- Body of a servo motor: holds the stator core, joins two end shields 93 mm apart and sheds about 95 W. 20,000 a year.
- Datum: front end face, on the shaft axis.
- Core: 116.2 mm across, 54 long, front face at 25. It goes in from the rear, must sit tight up to 100 °C against 13.8 N m, and has a keyway 4.3 wide and 1.6 deep at the top for clocking.
- Shield spigots: 113.96 mm in front, 115.96 at the rear, each 5 long with an O-ring. Four M6 at each end on a 132 circle, at 30° and every 90°.
- Connector box: flat seat 63 above the axis, centred at 76, sealing on a ring 27.6 to 32 across. Four M3 on 21 x 10, an M4 earth screw at 73.5.
- Three 2 mm leads rise into the box from behind the core, through a rubber bush that is 14 x 6 outside with a 1 mm wall and keeps them off the metal's edges.
- At most 130 mm wide; coolant outside.

Everything that runs lengthwise, from fins to screw bosses and the flat top, fits one section, so the frame is sawn from a 6063-T6 extrusion and then bored.

The core seat is bored to 116.0, which leaves 0.2 mm of interference. Heated to 160 °C, the bore grows by 0.38 mm and the core slides in with 0.18 to spare. At 100 °C half of the grip remains: about 3.5 MPa, which at a friction of 0.15 still holds over 500 N m. A step down to 114 stops the core at 25.

The grooves between the fins go down to a 123 circle, so at least 3.3 mm of wall stays over the seat. They are shallow over the screw bosses, which hold M6 threads 17 deep.

The 14 x 6 lead slot lies at 83.5, behind the core. It, the M3 and M4 threads and the hole for a 4 mm clocking dowel all lie inside the box's sealing ring.

CAD program (CadQuery, mm):

```python
"""Frame. Z = 0 is its front end face; Z points to the rear and Y up.

FRAME_END and the places named _AT count from the motor's flange face, which lies FLANGE_T in front of that.
"""

import math
import cadquery as cq

FLANGE_T = 12
SHIELD_CIRCLE, SHIELD_ANGLE = 132, 30
FRAME_END, ACROSS, BARREL_D = 105, 126, 125
FRAME_L = FRAME_END - FLANGE_T
TOP = ACROSS / 2
FINS, FIN_PITCH, FIN_GAP, FIN_ROOT_D, FIN_DEPTH = 15, 5, 2.5, 123, 7
FIN_BLOCK = FINS * FIN_PITCH - FIN_GAP
TOP_W, TOP_GROOVES, SHALLOW = 78, (30.5, 35.5), 1.5
BOSS_D, EDGE_R = 11.4, 0.5
CORNER_RIB_W, CORNER_RIB_TIP, CORNER_RIB_PITCH = 1.5, 64.5, 4.5
FRONT_BORE = 114
SHIELD_THREAD = 17
LEAD_SLOT_L, LEAD_SLOT_W, LEAD_SLOT_AT = 14, 6, 95.5
EARTH_AT = 85.5
DOWEL_D = 4
DOWEL_AT = 78.5
DOWEL_FIT = 0.02
STATOR_D = 116
STATOR_AT = 37
POWER_AT = 88
BOX_SCREWS = (21, 10)
TAP_DRILL = {2: 1.6, 2.5: 2.05, 3: 2.5, 4: 3.3, 5: 4.2, 6: 5}
DRILL_PAST = 2.5  # a blind hole is drilled so much deeper than its thread


def turned(angle, x, y=0):
    """The place (x, y), turned about Z."""
    return cq.Location((0, 0, 0), (0, 0, 1), angle) * cq.Location((x, y, 0))


def tapped(d, depth):
    """What drill and tap take out under z = 0 for a blind thread."""
    core, drilled = TAP_DRILL[d], depth + DRILL_PAST
    tip = drilled + core / 2 * math.tan(math.radians(20))
    return (
        cq.Workplane("XZ")
        .polyline([(0, 0), (d / 2, 0), (d / 2, -depth), (core / 2, -depth), (core / 2, -drilled), (0, -tip)])
        .close()
        .revolve(360, (0, 0), (0, 1))
    )


SHOULDER = STATOR_AT - FLANGE_T


def body_outline():
    """The outline that frame and rear shield share: a barrel, three fin blocks, the top, four screw bosses and the corner ribs."""
    bosses = [turned(SHIELD_ANGLE + 90 * i, SHIELD_CIRCLE / 2) for i in range(4)]
    ribs = [turned(45 + k * CORNER_RIB_PITCH + 90 * i, CORNER_RIB_TIP - 2) for k in (-1, 0, 1) for i in range(4)]
    return (
        cq.Sketch()
        .circle(BARREL_D / 2)
        .rect(ACROSS, FIN_BLOCK)
        .push([(0, -TOP / 2)])
        .rect(FIN_BLOCK, TOP)  # the underside is like the sides
        .push([(0, TOP / 2)])
        .rect(TOP_W, TOP)
        .push(bosses)
        .circle(BOSS_D / 2)
        .push(ribs)
        .rect(4, CORNER_RIB_W)
        .reset()
        .clean()
        .vertices()
        .fillet(EDGE_R)
        .reset()
    )


def groove(depth):
    """A groove that runs into the face x = 0, with a rounded root and rounded lips."""
    half, mouth = FIN_GAP / 2, FIN_GAP / 2 + EDGE_R
    mid = EDGE_R * math.sqrt(0.5)
    return (
        cq.Workplane()
        .moveTo(0, mouth)
        .threePointArc((mid - EDGE_R, mouth - mid), (-EDGE_R, half))
        .lineTo(0.9 - depth, half)
        .tangentArcPoint((-0.9, -0.9))
        .lineTo(-depth, 0.9 - half)
        .tangentArcPoint((0.9, -0.9))
        .lineTo(-EDGE_R, -half)
        .tangentArcPoint((EDGE_R, -EDGE_R))
        .lineTo(1, -mouth)
        .lineTo(1, mouth)
        .close()
        .val()
    )


def frame_section():
    """The extrusion: grooves between the fins go down to the barrel, and stay shallow over the screw bosses."""
    boss = SHIELD_CIRCLE / 2 * math.sin(math.radians(SHIELD_ANGLE))
    section = body_outline()
    section.push([turned(90, TOP, side * across) for across in TOP_GROOVES for side in (1, -1)])
    section.face(groove(SHALLOW), mode="s")
    for k in range(FINS - 1):
        across = (k + 1 - FINS / 2) * FIN_PITCH
        depth = SHALLOW if abs(across - boss) < BOSS_D / 2 else min(TOP - math.sqrt((FIN_ROOT_D / 2) ** 2 - across**2), FIN_DEPTH)
        section.push([turned(side, TOP, across) for side in (0, 180, 270)])
        section.face(groove(depth), mode="s")
    return section.reset().clean()


frame = cq.Workplane().placeSketch(frame_section()).extrude(FRAME_L)

bore = (
    cq.Workplane("XZ")
    .moveTo(0, 0)
    .lineTo(FRONT_BORE / 2 + 0.6, 0)
    .lineTo(FRONT_BORE / 2, 0.6)
    .lineTo(FRONT_BORE / 2, SHOULDER)
    .lineTo(STATOR_D / 2 + 0.4 - 0.5, SHOULDER)
    .tangentArcPoint((0.5, 0.5))
    .lineTo(STATOR_D / 2 + 0.4, SHOULDER + 0.8)
    .lineTo(STATOR_D / 2, SHOULDER + 1.8)
    .lineTo(STATOR_D / 2, FRAME_L - 0.6)
    .lineTo(STATOR_D / 2 + 1, FRAME_L + 0.4)
    .lineTo(0, FRAME_L + 0.4)
    .close()
    .revolve(360, (0, 0), (0, 1))
)
frame = frame.cut(bore)

thread = tapped(6, SHIELD_THREAD).val()
threads = (
    cq.Workplane("XY", origin=(0, 0, FRAME_L))
    .polarArray(SHIELD_CIRCLE / 2, SHIELD_ANGLE, 360, 4)
    .eachpoint(lambda loc: thread.moved(loc), True)
)
frame = frame.cut(threads).cut(threads.mirror("XY", (0, 0, FRAME_L / 2)))

# under the connector box
openings = (
    cq.Workplane("XZ", origin=(0, TOP, 0))
    .moveTo(0, LEAD_SLOT_AT - FLANGE_T)
    .slot2D(LEAD_SLOT_L, LEAD_SLOT_W)
    .moveTo(0, EARTH_AT - FLANGE_T)
    .circle(4 / 2)
    .moveTo(0, DOWEL_AT - FLANGE_T)
    .circle((DOWEL_D - DOWEL_FIT) / 2)
    .extrude(10)
)
box_screws = (
    cq.Workplane("XZ", origin=(0, TOP, POWER_AT - FLANGE_T))
    .rarray(*BOX_SCREWS, 2, 2)
    .circle(3 / 2)
    .extrude(10)
)

result = frame.cut(openings).cut(box_screws)
```
